The driven link of a robot joint bolts to this part, which also carries the last gear stage's planets. Its front face is the datum.

Requirements:
- Link: six M3 screws on a 27 mm circle, 5 mm deep; an 18 mm centring spigot, up to 2 mm long.
- Three hardened 4 mm pins on a 24 mm circle, each midway between two M3 screws. They stand 2 mm out in front for the link. Behind, each carries a planet centred 11.55 mm from the datum, with 667 N across it.
- Main bearing: 35 mm bore, 5 mm wide, inner ring 37.6 mm outside, front face at 1.7 mm. The fixed ring around the front has a 41 mm opening.
- Centre bearing: 8 mm outside, 2.5 mm wide, at 2.7 to 5.2 mm, fitted from the front. A 5.8 mm shaft continues rearward.
- A planet cage is held from behind by three M2.5 screws on an 11.5 mm radius, midway between the pins. Its face is at 7.2 mm.
- Peak torque 24 N m. Grease behind must not come through the screw holes. 2,000 a year.

Everything here is round or drilled along the axis, so the flange is turned from bar, drilled from both sides and anodised.

The pins decide the material. Each sits in a reamed hole, 0.02 mm tight, through the full 7.2 mm. With 667 N about 4.5 mm beyond the hole's edge, the highest pressure on its wall is about 190 MPa. 7075-T6 yields near 500 MPa.

The M3 threads are 5 mm deep and their drill points stop 0.9 mm short of the rear face, so grease has no way out. The M2.5 holes from behind are blind too.

A 34.98 mm journal takes the main bearing, and the 37.6 mm head in front is its shoulder. The head clears the fixed opening by 1.7 mm all round. The centre bearing drops in through the 18 mm recess against a shoulder with a 7 mm hole, which leaves 0.6 mm around the shaft.

The part in build123d (millimetres):

```python
"""Output flange, with its origin in the front face and +z toward the rear.

RING_LIP, CENTRE_AT and FLANGE_BACK_AT are depths from a plane 0.5 mm (FLANGE_PROUD) behind that face.
"""

import math
from build123d import *

EDGE, LEAD, BREAK = 0.4, 0.3, 0.15  # chamfers: outer edges, lead-ins, seams
RETAINED = 0.02
TIGHT = 0.02
DRILL_POINT = 140
M2_5 = (2.5, 0.45, 2.7)
M3 = (3, 0.5, 3.4)
MOUTH = 0.4  # a tapped or reamed hole's chamfer is so much wider than the hole
OUTPUT_BEARING = (35, 44, 5, 37.6)  # 6707-2RS
CENTRE_BEARING = (5, 8, 2.5, 6.2)  # MR85ZZ
MODULE = 0.4
SUN_TEETH = 20
PLANET_TEETH = 40
PLANETS = 3
PLANET_R = MODULE * (SUN_TEETH + PLANET_TEETH) / 2
BOLTS = 6
RING_LIP = 1.2
FLANGE_D, FLANGE_PROUD, RECESS_D, RECESS_DEPTH = 37.6, 0.5, 18, 2
FLANGE_BOLT_R = 13.5  # 6 x M3 on PCD 27 for the driven link
PIN_D = 4
CENTRE_AT = 2.2
FLANGE_BACK_AT = 6.7
FLANGE_THREAD = 5
FLANGE_HOLE = 7
CAGE_SCREW_R = 11.5
CAGE_THREAD = 5.1
POST_ANGLE = 180 / PLANETS


def polar(radius, angle):
    return radius * math.cos(math.radians(angle)), radius * math.sin(math.radians(angle))


def chamfered(corners):
    """A closed outline of (diameter, z) or (diameter, z, chamfer) corners as (radius, z) points."""
    points = [Vector(c[0] / 2, c[1]) for c in corners]
    out = []
    for k, (point, corner) in enumerate(zip(points, corners)):
        sides = (points[k - 1], points[(k + 1) % len(points)])
        out += [point + (side - point).normalized() * corner[2] for side in sides] if len(corner) > 2 else [point]
    return [(p.X, p.Y) for p in out]


def half_section(corners, front=0):
    """The sketch of a turned piece; front is the depth at which its origin lies."""
    with BuildSketch(Plane.XZ) as section:
        Polygon(*[(r, z - front) for r, z in chamfered(corners)], align=None)
    return section.sketch


def face_at(z, inward):
    """A plane to drill from: inward is +1 from the front, -1 from the rear."""
    return Plane((0, 0, z), x_dir=(1, 0, 0), z_dir=(0, 0, -inward))


def pattern(radius, count, start, z, inward):
    """Places for holes that are drilled from the face at z."""
    return [face_at(z, inward).location * Pos(*polar(radius, -inward * (start + k * 360 / count))) for k in range(count)]


def drill_depth(thread, depth):
    """How deep the tap drill cuts its full diameter under a blind thread."""
    return depth + 1.6 * thread[1]


def blind_hole(d, depth, core_d=None, core_depth=None):
    """A chamfered blind hole, down from z = 0, that ends in the drill's point; core: the tap drill's part."""
    core_d, core_depth = core_d or d, core_depth or depth
    step = [(d, -depth), (core_d, -depth)] if core_d < d else []
    tip = core_depth + core_d / 2 / math.tan(math.radians(DRILL_POINT / 2))
    with BuildPart(mode=Mode.PRIVATE) as hole:
        revolve(half_section([(0, 0), (d + MOUTH, 0), (d, -MOUTH / 2), *step, (core_d, -core_depth), (0, -tip)]), axis=Axis.Z)
    return hole.part


def tapped_hole(thread, depth):
    return blind_hole(thread[0], depth, thread[0] - thread[1], drill_depth(thread, depth))


front, journal, seat = -FLANGE_PROUD, OUTPUT_BEARING[0] - RETAINED, CENTRE_BEARING[1] + RETAINED
floor, shoulder, thick = front + RECESS_DEPTH, CENTRE_AT + CENTRE_BEARING[2], FLANGE_BACK_AT - front
with BuildPart() as flange:
    revolve(half_section([(seat, floor, BREAK), (RECESS_D, floor), (RECESS_D, front, LEAD), (FLANGE_D, front, EDGE), (FLANGE_D, RING_LIP), (journal, RING_LIP),
                          (journal, FLANGE_BACK_AT, LEAD), (FLANGE_HOLE, FLANGE_BACK_AT), (FLANGE_HOLE, shoulder), (seat, shoulder)], front), axis=Axis.Z)
    link_hole, cage_hole = tapped_hole(M3, FLANGE_THREAD), tapped_hole(M2_5, CAGE_THREAD)
    with Locations(*pattern(FLANGE_BOLT_R, BOLTS, 180 / BOLTS, 0, 1)):
        add(link_hole, mode=Mode.SUBTRACT)
    with Locations(*pattern(PLANET_R, PLANETS, 0, thick, -1)):
        CounterSinkHole((PIN_D - TIGHT) / 2, (PIN_D + MOUTH) / 2, thick, 90)
    with Locations(*pattern(CAGE_SCREW_R, PLANETS, POST_ANGLE, thick, -1)):
        add(cage_hole, mode=Mode.SUBTRACT)

result = flange.part
```
